An aileron servo sits in the left wing of our drone, behind a cover in the lower skin. Design the mount that holds it. Datum: the servo's output hub; x outboard, y aft, z up, in mm.

The servo's case is 35.5 x 30 x 10, centred at (21.75, -8, 0). Two lugs, 7 square and 2 thick, are at (43.5, -8) and (22, 10.5), each for a 2.2 mm tapping screw from below. The arm is 17 long, hangs down through a slot in the cover and swings fore and aft at the hub. The lead leaves at the outboard end, at y = -18.

The lower skin is 1 thick, with its outside about 10 below the hub. Its opening is 70 x 39 with 4 mm corners, centred at (22, -5). The cover is 1.15 thick, flush, with two 2.2 mm tapping screws 62 apart. The servo's lead turns back inboard 7 above the hub.

A stalled servo pushes 65 N along y. 100 a year.

The mount is a pocket, a ledge and four screw bosses, all set to a curved skin. Powder printing in PA12 makes that as one piece without tooling. It is left bare, because it is bonded in.

A flange 1.25 mm thick reaches 2.5 mm past the opening all round and is glued to the skin's inside. The same flange is the ledge that the cover rests on, so the cover ends up flush.

The pocket is 36.1 x 30.6 mm, 0.3 mm of play on each side of the case. When the servo stalls, the lugs' screws take the 65 N first; the long pocket wall stops the case if it shifts by those 0.3 mm. Walls are 1.3 mm and the roof 1.2 mm. The roof's top is 6.5 mm above the hub, just under the lead, and a large opening in it saves weight.

Screw holes are 1.7 mm, for the 2.2 mm tapping screws. A bay 9 mm wide and 24 mm long frees the arm. A notch 5 mm wide lets the lead out. It starts 3.5 mm above the hub and runs down through the wall and the flange, so that the lead slides in from below with the servo. A window closed at the bottom would keep the servo out: the lead's 1.3 mm cores can't pass the 0.3 mm between case and wall. In the flange the notch reaches out to x = 47.5, 8 mm from the case. The three cores turn up there as the servo goes in; side by side they take 3.9 mm, which leaves 4.1 mm inside their bend. The cover closes the notch from below.

The model, in CadQuery:

```python
"""Port wing servo frame, drawn in the wing's axes: the servo's hub is at (728, 46, 2.3), with x outboard, y aft and z up."""

import math
import cadquery as cq

GLUE = 0.1  # bond line
EDGE = 0.6  # half the thickness of a trailing edge
WING_WALL = 1
TIP = 1250
WING = (
    (180, -80, 187, 26.7, 14.3),
    (400, -73, 172, 25.3, 12.4),
    (600, -67, 158, 24, 10.7),
    (800, -61, 144, 22.8, 9),
    (980, -56, 131, 21.7, 7.5),
    (1080, -53, 124, 21, 6.7),
    (1150, -49, 118, 17.5, 6),
    (1205, -36, 110, 12.5, 5.2),
    (1240, -2, 100, 7, 4.4),
    (TIP, 34, 88, 3.6, 3.6),
)
AILERON = (697.5, 1075.5, 728, 82, 4.3, (712, 878, 1044))
HORN = 19
ARM = 17
LINK = 36
SERVO = (35.5, 30, 10)
SERVO_MID = (21.75, -8)  # the case's middle from the arm's hub
SERVO_LUGS = ((43.5, -8), (22, 10.5))
BAY_MID, BAY, BAY_SCREWS = (22, -41), (70, 39), 62  # the servo's opening, from the horn


def solve(error, a, b):
    """Where error changes its sign between a and b."""
    below = error(a) < 0
    for _ in range(36):
        middle = (a + b) / 2
        a, b = (middle, b) if (error(middle) < 0) == below else (a, middle)
    return (a + b) / 2


def fair(values, u):
    """A smooth curve along the values, from the first (u = 0) to the last."""
    k = min(max(int(u), 0), len(values) - 2)
    t = u - k
    a, b, c, d = (2 * values[0] - values[1], *values, 2 * values[-1] - values[-2])[k:k + 4]
    return (a * (1 - t) ** 3 + b * (3 * t ** 3 - 6 * t * t + 4) + c * (1 + 3 * t + 3 * t * t - 3 * t ** 3) + d * t ** 3) / 6


def faired(rows, u):
    return [fair(column, u) for column in zip(*rows)]


def row_at(rows, x):
    xs = [row[0] for row in rows]
    return faired(rows, solve(lambda u: fair(xs, u) - x, -0.5, len(rows) - 0.5))


def rise(share, fullness, sharp):
    """A conic from an edge (0) to its crest (1): round at sharp = 0, else it leaves a crease."""
    height = 1 - (1 - min(max(share, 0), 1)) ** fullness
    return (math.sqrt(sharp * sharp + height) - sharp) / (math.sqrt(sharp * sharp + 1) - sharp)


def profile(x, v, nose, tail, crest, start, end, sharp):
    """nose and tail are (y, z); the crest is level from start to end."""
    y = nose[0] + (tail[0] - nose[0]) * (1 - math.cos(math.pi * v)) / 2
    if y < start:
        return cq.Vector(x, y, nose[1] + (crest - nose[1]) * rise((y - nose[0]) / (start - nose[0]), 2.1, sharp[0]))
    return cq.Vector(x, y, tail[1] + (crest - tail[1]) * rise((tail[0] - y) / (tail[0] - end), 2 - sharp[1] / 10, sharp[1]))


def wing_point(x, v, side):
    _, nose, tail, top, bottom = row_at(WING, x)
    crest = nose + (tail - nose) * (0.3 if side > 0 else 0.22)
    return profile(x, v, (nose, 0), (tail, side * EDGE), top if side > 0 else -bottom, crest, crest, (0, 3))


def normal(surface, x, v, side):
    across = surface(x + 0.001, v, side) - surface(x, v, side)
    along = surface(x, min(v + 0.0001, 1), side) - surface(x, max(v - 0.0001, 0), side)
    return across.normalized().cross(along.normalized()).normalized() * side


def chord(surface, x):
    return surface(x, 0, 1).y, surface(x, 1, 1).y


def spot(surface, x, y, side):
    """The point of a surface over (x, y), and its outward normal."""
    nose, tail = chord(surface, x)
    v = math.acos(min(max(1 - 2 * (y - nose) / (tail - nose), -1), 1)) / math.pi
    return surface(x, v, side), normal(surface, x, v, side)


def level(surface, x, y, side, depth=0):
    """The height of what lies that deep under a surface."""
    point, out = spot(surface, x, y, side)
    return point.z - depth / out.z


def seat(surface, x, y, side):
    """A plane square to a surface, with its X across the aircraft."""
    point, out = spot(surface, x, y, side)
    return cq.Plane(origin=point, xDir=cq.Vector(0, 1, 0).cross(out), normal=out)


def curve(points):
    return cq.Edge.makeSpline(points, parameters=list(range(len(points))))


def ring(first, second):
    """Two curves that run the same way, joined at their ends."""
    ends = [cq.Edge.makeLine(first[-1], second[-1]), cq.Edge.makeLine(second[0], first[0])]
    return cq.Wire.assembleEdges([curve(first), curve(second[::-1]), *ends])


def layer(surface, side, x0, x1, y0, y1, near, far):
    """What lies between two depths under a patch of a surface."""
    xs, ys = ([a + (b - a) * k / 12 for k in range(13)] for a, b in ((x0, x1), (y0, y1)))

    def height(x, y, depth):
        if depth >= 0:
            return level(surface, x, y, side, depth)
        return level(surface, x, y, side) - side * depth

    return cq.Solid.makeLoft(
        [ring(*([cq.Vector(x, y, height(x, y, depth)) for y in ys] for depth in (near, far))) for x in xs]
    )


def bay_layer(surface, flap, near, far):
    x, y = flap[2] + BAY_MID[0], flap[3] + BAY_MID[1]
    return layer(surface, -1, x - BAY[0] / 2 - 6, x + BAY[0] / 2 + 6, y - BAY[1] / 2 - 6, y + BAY[1] / 2 + 6, near, far)


def bay_seats(surface, flap):
    return [seat(surface, flap[2] + BAY_MID[0] + way * BAY_SCREWS / 2, flap[3] + BAY_MID[1], -1) for way in (-1, 1)]


def servo_pocket(grow):
    return (
        cq.Sketch()
        .rect(9 + 2 * grow, 24 + 2 * grow)
        .push([SERVO_MID])
        .rect(SERVO[0] + 0.6 + 2 * grow, SERVO[1] + 0.6 + 2 * grow)
    )


surface = wing_point
flap = AILERON

servo = cq.Workplane("XY", origin=(flap[2], flap[3] - LINK, flap[4] + ARM - HORN))
roof = SERVO[2] / 2 + 1.5

outline = (
    cq.Workplane("XY")
    .box(BAY[0] + 5, BAY[1] + 5, 100)
    .edges("|Z")
    .fillet(6.5)
    .translate((flap[2] + BAY_MID[0], flap[3] + BAY_MID[1], 0))
)
posts = (
    servo_pocket(1.3)
    .push(SERVO_LUGS)
    .rect(10, 10)
    .push([(BAY_MID[0] + way * (BAY_SCREWS / 2 - 1), BAY_MID[1] + LINK) for way in (-1, 1)])
    .rect(9, 7)
    .clean()
)

frame = (
    cq.Workplane(obj=bay_layer(surface, flap, 0.3, 2.4))
    .intersect(outline)
    .union(servo.workplane(offset=roof).placeSketch(posts).extrude(-22))
    .cut(cq.Workplane(obj=bay_layer(surface, flap, -20, WING_WALL + 1.5 * GLUE)))
    .cut(servo.workplane(offset=roof - 1.2).placeSketch(servo_pocket(0).clean()).extrude(-30))
)

lugs = servo.workplane(offset=1).pushPoints(SERVO_LUGS)
frame = (
    frame
    .cut(lugs.rect(7.6, 7.6).extrude(-30))
    .cut(lugs.circle(0.85).extrude(10, both=True))
    .cut(servo.pushPoints([SERVO_MID]).rect(SERVO[0] - 8, SERVO[1] - 8).extrude(15, both=True))
)

# the lead, which slides in from below
lead = (
    servo.workplane(offset=3.5)
    .pushPoints([(SERVO_MID[0] + SERVO[0] / 2, SERVO_MID[1] - 10)])
    .rect(16, 5)
    .extrude(-30)
)
frame = frame.cut(lead)

for place in bay_seats(surface, flap):
    frame = frame.cut(cq.Workplane(place).circle(0.85).extrude(-8))

result = frame
```
